- Ties a drone's landing leg to a cross rail that braces it and supports the battery tray.
- Datum: where the two axes cross.
- Leg: carbon tube, 16 mm, passes straight through and must not be drilled.
- Rail: aluminium tube, 12 mm with a 1 mm wall. It leaves the leg 19.8 degrees off square, and ends 15.5 mm from the datum. A 3.4 mm cross hole lies 6.5 mm from its end, square to both tubes.
- The tray rests on the rail, and its edge is 28.3 mm from the datum along the rail. Nothing thicker than the rail fits under it.
- Load: in a 1 m/s landing the rail pulls with about 850 N.
- It must slide along the leg during assembly.
- The same part should serve all four corners; 400 a year.

Two tubes meet at an odd angle, and both need gripping. Printed in PA12 the angle costs nothing, and there is no mould to pay for.

A sleeve 20 mm long wraps the leg, with a branch at 19.8 degrees for the rail. One 2 mm slit opens both, and two M3 screws draw it shut. The leg's bore is a plain 16 mm and the rail's 12.3 mm, so the leg is gripped first.

The first screw passes between leg and rail end, 12 mm out. The second, at 22 mm, goes through the rail's cross hole and pins it, so the pull doesn't rest on friction alone. Hexagonal pockets hold the nuts.

Walls are about 3 mm, but the pockets leave only 1.55 mm under the pinning screw's head and nut. The branch stops at 28 mm, just short of the tray. At 850 N the nylon round the pinning screw is the weak spot: if the shank took the whole pull, it would press on the nylon with 850 / (2 x 1.55 x 3) = 91 MPa, nearly twice the 48 MPa or so that PA12 stands. Friction and the pockets' sides have to take the rest, and a pull test must prove it before the clamp flies.

The part in build123d (millimetres):

```python
"""Rail clamp."""

import math
from build123d import *

CLEAR = {3: 3.4, 4: 4.5, 6: 6.5}
LEAD_IN = 0.4
PRINT_PLAY = 0.3
PRINT_SLIT = 2
SPLAY = 20
SWING = 8
LEG_D = 16
CLAMP_WALL, EAR_D, EAR_T, NUT_POCKET = 3, 9.5, 12, 5.8
RAIL_RUN, RAIL_BRANCH, RAIL_SEAT, RAIL_GRIP = 20, 28, 15.5, 15.4
RAIL_BOLTS = [(0, 12), (0, 22)]  # the second also pins the rail
RAIL_D = 12
LEG_DOWN = Vector(math.sin(math.radians(SPLAY)) * math.cos(math.radians(SWING)), -math.sin(math.radians(SPLAY)) * math.sin(math.radians(SWING)), -math.cos(math.radians(SPLAY)))
LOW = (Align.CENTER, Align.CENTER, Align.MIN)
HIGH = (Align.CENTER, Align.CENTER, Align.MAX)
CUT = Mode.SUBTRACT


def facing(point, way):
    """A place at point whose z axis looks along way."""
    return Plane(point, z_dir=way).location


def holes(places, d, depth, lead_in=0):
    """Holes that run down the z axis of each place."""
    with Locations(*places):
        Cylinder(d / 2, depth, align=HIGH, mode=CUT)
        if lead_in:
            Cone(d / 2, d / 2 + lead_in, lead_in, align=HIGH, mode=CUT)


RAIL_LEAN = math.degrees(math.asin(LEG_DOWN.X))


def bolt_places(lean, bolts):
    """The pinch screws of a tee, in the plane of its slit."""
    return [Rot(0, lean, 0) * Pos(across, 0, along) for across, along in bolts]


def hexagon(flats, z):
    with BuildSketch(Plane.XY.offset(z)) as sketch:
        RegularPolygon(flats / 2, 6, major_radius=False)
    return sketch.sketch


run = RAIL_RUN
branch_d = RAIL_D
branch = RAIL_BRANCH
seat = RAIL_SEAT
lean = RAIL_LEAN
bolts = RAIL_BOLTS
grip = RAIL_GRIP
pin_grip = 0

along_branch, wall = Rot(0, lean, 0), 2 * CLAMP_WALL + PRINT_PLAY
seats = [(p, grip) for p in bolt_places(lean, bolts)] + ([(Location(), pin_grip)] if pin_grip else [])
screws = [(p * facing((0, 0, 0), (0, side, 0)), length) for p, length in seats for side in (1, -1)]
with BuildPart() as part:
    Cylinder((LEG_D + wall) / 2, run, rotation=(0, 90, 0))
    with Locations(along_branch * Pos(0, 0, 2)):
        Cylinder((branch_d + wall) / 2 - 0.1, branch - 2, align=LOW)
    if bolts[0][0]:
        with BuildSketch(Plane.XZ):
            centres = [(p.position.X, p.position.Z) for p in bolt_places(lean, bolts)]
            with Locations(*centres):
                Circle(EAR_D / 2)
            Polygon((1 - run / 2, 1), (run / 2 - 1, 1), *centres, align=None)
        extrude(amount=EAR_T / 2, both=True)
    holes([facing((2 * run, 0, 0), (1, 0, 0))], LEG_D, 4 * run)
    holes([along_branch * Pos(0, 0, branch)], branch_d + PRINT_PLAY, branch - seat, LEAD_IN)
    for screw, length in screws:
        holes([screw], CLEAR[3], LEG_D)
        extrude(screw * hexagon(NUT_POCKET, length / 2), LEG_D / 2, mode=CUT)
    Box(4 * run, PRINT_SLIT, 2 * branch, align=LOW, mode=CUT)

result = part.part
```
